- Coloured layer between a clear, unbroken face film and the steel front of a bath's case; it also bonds the two.
- Datum: centre line of the front, heights from the bench.
- Front wall: 161 mm wide, flat for 157.8 mm between its side bends, free for the panel from 12 to 146 mm high. Its openings are 39.5 x 13.5 mm at (±34, 78.5), 4 mm round at (±10, 71), and 18 mm round at (±22.6, 53), (±45.4, 53) and (±34, 35.8).
- Behind the rectangular openings are displays, behind the small holes lamps, behind the large holes switch buttons 3.5 mm across.
- The button tops just touch the face film, 0.05 mm in front of the steel. The film must flex 0.25 mm to press each button, and nothing may stick to it there.
- Steel edges should not show.
- Wet hands, detergent, warm steel.
- Needed: 20,000 a year.

Thin polyester film with adhesive on both sides does the colouring and the bonding in one layer, and a steel-rule die cuts it cheaply. It is 0.05 mm thick, which just brings the back of the face film to the tops of the buttons.

The sheet is 156 x 98 mm, centred at 65 mm high, which surrounds all the openings with a broad bonded margin against water. The wall is flat for 157.8 mm, so each side edge stops 0.9 mm short of the bend, which leaves room for error in placing. A 158 mm sheet would be 0.2 mm wider than the flat, and its side edges would run onto the bends, where they can lift. The face film needs the same width, so its designer is asked to narrow it from 158 to 156 mm. The display windows are 38.5 x 12.5 mm and the lamp holes 3 mm. Each is 0.5 mm smaller all round than the steel opening, so the blue film hides the edge.

At the keys it is cut back to 10.5 mm squares with 2.5 mm corners. That keeps adhesive off the 3.5 mm buttons and marks each key for the finger.

The part in CadQuery (millimetres):

```python
"""Overlay backing."""

import cadquery as cq

SIDES = (-1, 1)
OVERLAY_W, OVERLAY_H, OVERLAY_Z = 156, 98, 65  # the sides stop 0.9 short of the wall's bends
BACKING_T = 0.05
GROUP_X = 34  # temperature on the left, time on the right
DISPLAYS = [(s * GROUP_X, 78.5) for s in SIDES]
WINDOW_W, WINDOW_H, WINDOW_R = 38.5, 12.5, 1
LAMPS, LAMP_D = [(s * 10, 71) for s in SIDES], 3
KEYS = [(s * GROUP_X + x, z) for s in SIDES for x, z in ((-11.4, 53), (11.4, 53), (0, 35.8))]
KEY, KEY_R = 10.5, 2.5  # openings; the face film over them lies flat, without an emboss

windows = (
    cq.Workplane("XY")
    .pushPoints(DISPLAYS)
    .rect(WINDOW_W, WINDOW_H)
    .extrude(BACKING_T)
    .edges("|Z")
    .fillet(WINDOW_R)
)
lamps = cq.Workplane("XY").pushPoints(LAMPS).circle(LAMP_D / 2).extrude(BACKING_T)
keys = (
    cq.Workplane("XY")
    .pushPoints(KEYS)
    .rect(KEY, KEY)
    .extrude(BACKING_T)
    .edges("|Z")
    .fillet(KEY_R)
)

backing = (
    cq.Workplane("XY")
    .center(0, OVERLAY_Z)
    .rect(OVERLAY_W, OVERLAY_H)
    .extrude(BACKING_T)
    .cut(windows)
    .cut(lamps)
    .cut(keys)
)

result = backing
```
